Eight 10 mm wide valve units, a pressure regulator and two M5 pressure sensors in a resist pump need common air supply, exhaust and drive-gas passages; 800 sets a year. With y from the case's centre line and z from its underside, the units' 22 mm feet are centred at y -17.5, from z 15.5 upward every 11 mm, each with its work port 6 mm towards -y, supply 3 mm up, and exhaust 6 mm towards +y and 3 mm down; the regulator, 20 x 44 mm, sits at y 15.5, z 82 with ports at (19, 69.5) and (10, 73.5). Two M1.6 screws hold each unit, one 9 mm towards -y and 3 mm up from its middle, the other opposite; two M3 screws hold the regulator, at (9, 68) and (22, 96). Five M5 and four M3 hose fittings face the other way, a bracket holds the edge at y 26 with M3 screws at z 30 and 88, covers stand at y ±29, the floor's top lies at z 1.5 and a deck at z 116.5, and the passages see 0.5 MPa as well as vacuum.

One drilled block replaces the hoses that would otherwise join eleven units. It is aluminium 6061, 12 x 54.5 x 102.5 mm, milled flat on both faces for the gaskets, and anodised.

Passages must cross without meeting, so they lie in two layers. Main galleries of 3.3 mm run 4 mm behind the hose face; links of 2 mm run at 9 mm. That leaves 2.35 mm of metal between the layers. Short ports from either face stop at the layer they serve.

Deep drilling from the edges needs no casting cores or bonded plates. Two short drillings from the hose face join the layers. The price is 16 open mouths in all, each tapped and closed with a sealed set screw, M4 for galleries and M3 for links.

Supply ports are 1.5 mm and exhaust ports 2 mm, as exhaust air has expanded and needs more room. The hose threads are blind, so a fitting can't break into a passage beyond its own.

The part in CadQuery (millimetres):

```python
"""Air manifold. Supply, exhaust and drive galleries near the fitting face, and links that cross behind them. The regulator feeds the pressure valve
and the ejector, and so sets the suction too. Without current the drive gallery vents by the vacuum valve and the ejector"""

import math
import cadquery as cq

PITCH = {1.6: 0.35, 2: 0.4, 3: 0.5, 4: 0.7, 5: 0.8, 8: 1}
DRILL_POINT = 140
FOOT_THREAD = 7.5  # for an M3 screw that enters by 6.5 at most
SHEET = 1.5
PORT_TAPPED, PORT_DRILLED = 4.8, 6  # the blind M5 ports take the 4 mm stud of ISO 16030
MANIFOLD_T = 12
MANIFOLD_Y = (-28.5, 26)
MANIFOLD_TOP = 104
STATION_Z = {name: 15.5 + 11 * k for k, name in enumerate(("vent", "inlet", "dispense", "vacuum", "ejector", "pressure", "nozzle", "feed"))}
A_Y, P_Y, R_Y, PORT_RISE, PORT_D, EXHAUST_D = -23.5, -17.5, -11.5, 3, 1.5, 2
GALLERY_X, GALLERY_D, LINK_X, LINK_D = 4, 3.3, 9, 2
DRIVE_Y, VACUUM_Y, GAS_Y, SUPPLY_Z = -0.5, 10, 14, 7
MANIFOLD_PORTS = {"supply": (19, 8.5), "exhaust": (5.5, 14.5), "gas": (19, 69.5), "nozzle": (A_Y, STATION_Z["nozzle"]), "drive": (18, 59.5)}
SOLENOID_SCREWS = [(-9, 3), (9, -3)]
REGULATOR_Y = 15.5
REGULATOR_Z = 82
REGULATOR_SCREWS = [(-6.5, -14), (6.5, 14)]
REGULATOR_PORTS = [MANIFOLD_PORTS["gas"], (VACUUM_Y, STATION_Z["pressure"] + PORT_RISE)]  # in and out
SENSOR_PORTS = {"suction sensor": (VACUUM_Y, 42), "pressure sensor": (DRIVE_Y, 86)}  # the vacuum valve shields the first
BRACKET_SCREW_Z = (30, 88)
UP, DOWN, FRONT, REAR, NEAR, FAR = (0, 0, 1), (0, 0, -1), (-1, 0, 0), (1, 0, 0), (0, -1, 0), (0, 1, 0)


def place(at, way):
    """The place of a piece whose z points along way."""
    return cq.Location(cq.Plane(at, UP if abs(way[0]) > 0.5 else REAR, way))


class Drilling:
    """A row of a hole table: drilled d to depth, then tapped to size over length."""

    def __init__(self, name, points, way, d, depth, size=0, length=0):
        self.name, self.points, self.way = name, points, way
        self.d, self.depth, self.size, self.length = d, depth, size, length


def tapped(name, points, way, size, length, depth=0):
    """A blind thread's core runs three pitches further, if no depth is given."""
    return Drilling(name, points, way, size - PITCH[size], depth or length + 3 * PITCH[size], size, length)


def cut_holes(body, table):
    for row in table:
        r, wide = row.d / 2, (row.size or row.d) / 2
        tip = r / math.tan(math.radians(DRILL_POINT / 2))
        wall = [(wide, row.length), (r, row.length), (r, row.depth)] if 0 < row.length < row.depth else [(wide, row.depth)]
        hole = (cq.Workplane("XZ")
                .polyline([(0, 0), (wide, 0), *wall, (0, row.depth + tip)]).close()
                .revolve(360, (0, 0, 0), (0, 1, 0))
                .val())
        holes = [hole.moved(place(at, row.way)) for at in row.points]
        body = body.newObject([body.val().cut(*holes).clean()])
    return body


def deep_holes():
    """The gun-drilled galleries and links."""
    return [Drilling(name, [mouth], way, d, depth) for name, d, holes in (("gallery", GALLERY_D, GALLERIES), ("link", LINK_D, LINKS))
            for mouth, way, depth in holes if way != REAR]


def air_manifold_holes():
    pilots = [STATION_Z[name] for name in (*VALVES, "nozzle")]
    linked = [STATION_Z[name] for name in ("vacuum", "ejector", "pressure")]
    to_links = [*((A_Y, z) for z in linked), *((P_Y, z + PORT_RISE) for z in linked), REGULATOR_PORTS[1]]
    to_galleries = [*((P_Y, z + PORT_RISE) for z in pilots), SENSOR_PORTS["pressure sensor"]]
    exhausts = [(R_Y, z - PORT_RISE) for z in (*pilots, STATION_Z["ejector"])]  # the vacuum and pressure valves only open and shut

    def on_valve_face(points):
        return [(MANIFOLD_T, y, z) for y, z in points]

    def plugs(name, holes, size):
        """A plug wedges in the tap's lead when it is flush. Not so the two in the hose face: their lead falls in the drive gallery,
        so they are stopped flush by eye and held by their sealant alone."""
        ways, lead = dict.fromkeys(way for mouth, way, reach in holes), round(1.6 * PITCH[size], 1)
        return [tapped(name, [mouth for mouth, its_way, reach in holes if its_way == way], way, size, size + lead, size + 2 * lead)
                for way in ways]

    return [*plugs("gallery plugs", GALLERIES, 4),
            *plugs("link plugs", LINKS, 3),
            Drilling("cross links", [mouth for mouth, way, depth in LINKS if way == REAR], REAR, PORT_D, LINK_X),
            tapped("hose ports", [(0, *at) for at in MANIFOLD_PORTS.values()], REAR, 5, PORT_TAPPED, PORT_DRILLED),
            tapped("pilot ports", [(0, A_Y, STATION_Z[name]) for name in VALVES], REAR, 3, 3.5),
            tapped("sensor ports", on_valve_face(SENSOR_PORTS.values()), FRONT, 5, 3.8, 5.1),
            Drilling("ports to the fittings", on_valve_face([*((A_Y, z) for z in pilots), REGULATOR_PORTS[0]]),
                     FRONT, PORT_D, MANIFOLD_T - GALLERY_X),
            Drilling("ports to the galleries", on_valve_face(to_galleries), FRONT, PORT_D, MANIFOLD_T - GALLERY_X),
            Drilling("exhaust ports", on_valve_face(exhausts), FRONT, EXHAUST_D, MANIFOLD_T - GALLERY_X),
            Drilling("ports to the links", on_valve_face(to_links), FRONT, PORT_D, MANIFOLD_T - LINK_X),
            tapped("solenoid screws", on_valve_face((P_Y + y, station + z) for station in STATION_Z.values() for y, z in SOLENOID_SCREWS),
                   FRONT, 1.6, 3.3),
            tapped("regulator screws", on_valve_face((REGULATOR_Y + y, REGULATOR_Z + z) for y, z in REGULATOR_SCREWS), FRONT, 3, 5),
            tapped("bracket screws", [(MANIFOLD_T / 2, MANIFOLD_Y[1], z) for z in BRACKET_SCREW_Z], NEAR, 3, FOOT_THREAD)]


VALVES = ("inlet", "feed", "dispense", "vent")
GALLERIES = [((GALLERY_X, P_Y, MANIFOLD_TOP), DOWN, MANIFOLD_TOP - SUPPLY_Z + 2),
             ((GALLERY_X, R_Y, MANIFOLD_TOP), DOWN, MANIFOLD_TOP - STATION_Z["vent"] + PORT_RISE + 1),
             ((GALLERY_X, DRIVE_Y, MANIFOLD_TOP), DOWN, MANIFOLD_TOP - STATION_Z["vacuum"] + 2),
             ((GALLERY_X, MANIFOLD_Y[0], SUPPLY_Z), FAR, MANIFOLD_PORTS["supply"][0] - MANIFOLD_Y[0]),
             ((GALLERY_X, MANIFOLD_Y[1], MANIFOLD_PORTS["exhaust"][1]), NEAR, MANIFOLD_Y[1] - R_Y),
             ((GALLERY_X, MANIFOLD_Y[1], MANIFOLD_PORTS["drive"][1]), NEAR, MANIFOLD_Y[1] - DRIVE_Y)]
LINKS = [((LINK_X, MANIFOLD_Y[0], STATION_Z["ejector"]), FAR, VACUUM_Y - MANIFOLD_Y[0] + 1),
         ((LINK_X, VACUUM_Y, SHEET), UP, STATION_Z["ejector"] - SHEET + 0.3),
         ((LINK_X, GAS_Y, MANIFOLD_TOP), DOWN, MANIFOLD_TOP - STATION_Z["ejector"] - PORT_RISE + 0.3),
         *(((LINK_X, MANIFOLD_Y[0], STATION_Z[name]), FAR, DRIVE_Y - MANIFOLD_Y[0] + 1.5) for name in ("vacuum", "pressure")),
         *(((LINK_X, MANIFOLD_Y[1], STATION_Z[name] + PORT_RISE), NEAR, MANIFOLD_Y[1] - P_Y + 1)
           for name in ("vacuum", "ejector", "pressure")),
         *(((0, DRIVE_Y, STATION_Z[name]), REAR, LINK_X) for name in ("vacuum", "pressure"))]

part = (cq.Workplane("XY", origin=(0, MANIFOLD_Y[0], SHEET))
        .box(MANIFOLD_T, MANIFOLD_Y[1] - MANIFOLD_Y[0], MANIFOLD_TOP - SHEET, centered=False))
part = cut_holes(part, deep_holes())
part = cut_holes(part, air_manifold_holes())

result = part
```
